Each of a crawler's two drive modules has a motor sticking out behind it, which needs a housing against rain and knocks. Datum: middle of the wheel axle; x across, y rearward, z off the wall, in mm.

- Two side plates, inner faces at x ±44, end at about y 246. Both have holes for M4 screws at y 238 and 222, z −22. One plate has a third at y 238, z 28, the other at y 238, z 18.
- The second module has these plates swapped.
- Motor: 60 square about the y axis, ending at y 352. Its plug reaches down to z −46.
- A block between the plates has its lower rear edge at y 228, z 25.
- A flat end plate closes the housing at y 356 and carries the cable.
- While the crawler heads up a tower, this end plate is lowest. Windows in both side plates, at y 102 to 152, let rain in ahead of the housing.
- The load is only the end plate, the cable and handling knocks.
- 80 a year.

The side plates set the width, so a rectangular tube 88 wide, 100 high and 4 mm thick goes straight between them. Unmilled it has no play there, and an extruded width varies by some tenths of a millimetre, so it can jam. Both flanks are therefore milled to at most 87.8 mm from the front end to y 248, 2 mm past the plates; then it slides in.

It is sawn from 6061-T6, which takes the welded end plate and needs no bending tool. But 88 × 100 × 4 is no stock size: the section is extruded to order, through a die of its own. A year's 80 tubes take only about 13 m, or 50 kg, so one batch lasts for years.

Inside it is 80 × 92 mm, from z −59 to 33. That leaves 3 mm over the motor and 13 mm under its plug. The rear end is square, 4 mm behind the motor.

The front end is open, and on top while the crawler heads up. Without a drain, rain that runs in then stands on the end plate, with more than 110 mm of the motor under water. The lower wall therefore has a notch in the middle of its rear edge, 10 mm wide and 6 mm deep, which the weld leaves open.

The front end is sawn at 20°. A square cut at the same mid length would run into the block above; the slanted one passes its lower edge with nearly 2 mm and keeps the tube longer at the bottom, where the lower screws sit.

Both side walls get all four M4 threads, though each plate uses three. One part then fits both modules, and the fitters cannot mix up left and right.

The part in CadQuery (millimetres):

```python
"""Motor tube."""

import math
import cadquery as cq

SIDES = (-1, 1)

HOUSING_W = 88
TUBE_Y = 216
TUBE_L = 140
TUBE_H = 100
TUBE_TOP = 37
TUBE_WALL = 4
TUBE_MITRE = 20  # degrees; the front end leans back from the block between the plates
FLANK_W, FLANK_END = 87.8, 248  # the flanks are milled to at most this width, from the front end to this y, to slide between the plates
DRAIN_W, DRAIN_L = 10, 6  # a notch in the lower wall's rear edge, cut with a 10 mm cutter; the weld leaves it open
TUBE_HOLES = [(238, -22), (222, -22)]
TUBE_OUTER_HOLE, TUBE_INNER_HOLE = (238, 28), (238, 18)  # each plate uses one of them; both walls get both, so one tube serves both modules
TUBE_THREAD = 4  # M4, right through the walls

middle = TUBE_TOP - TUBE_H / 2
lean = TUBE_H * math.tan(math.radians(TUBE_MITRE))
rear = cq.Workplane("XZ", origin=(0, TUBE_Y + TUBE_L, middle))

tube = (
    rear.rect(HOUSING_W, TUBE_H)
    .extrude(2 * TUBE_L)
    .edges("|Y")
    .fillet(2)
    .cut(rear.rect(HOUSING_W - 2 * TUBE_WALL, TUBE_H - 2 * TUBE_WALL).extrude(2 * TUBE_L))
)

# mitre
front = (
    cq.Workplane("YZ")
    .polyline([
        (0, middle - TUBE_H),
        (TUBE_Y - lean, middle - TUBE_H),
        (TUBE_Y + lean, middle + TUBE_H),
        (0, middle + TUBE_H),
    ])
    .close()
    .extrude(HOUSING_W, both=True)
)
tube = tube.cut(front)

# flanks
flanks = (
    cq.Workplane("XY", origin=(0, FLANK_END / 2, middle))
    .pushPoints([(s * (FLANK_W / 2 + TUBE_WALL), 0) for s in SIDES])
    .box(2 * TUBE_WALL, FLANK_END, 2 * TUBE_H)
)
tube = tube.cut(flanks)

# drain
drain = (
    cq.Workplane("XY", origin=(0, TUBE_Y + TUBE_L, TUBE_TOP - TUBE_H))
    .slot2D(2 * DRAIN_L, DRAIN_W, 90)
    .extrude(2 * TUBE_WALL, both=True)
)
tube = tube.cut(drain)

# screw holes
screw_holes = (
    cq.Workplane("YZ")
    .pushPoints([TUBE_OUTER_HOLE, TUBE_INNER_HOLE, *TUBE_HOLES])
    .circle(TUBE_THREAD / 2)
    .extrude(HOUSING_W, both=True)
)
tube = tube.cut(screw_holes)

result = tube
```
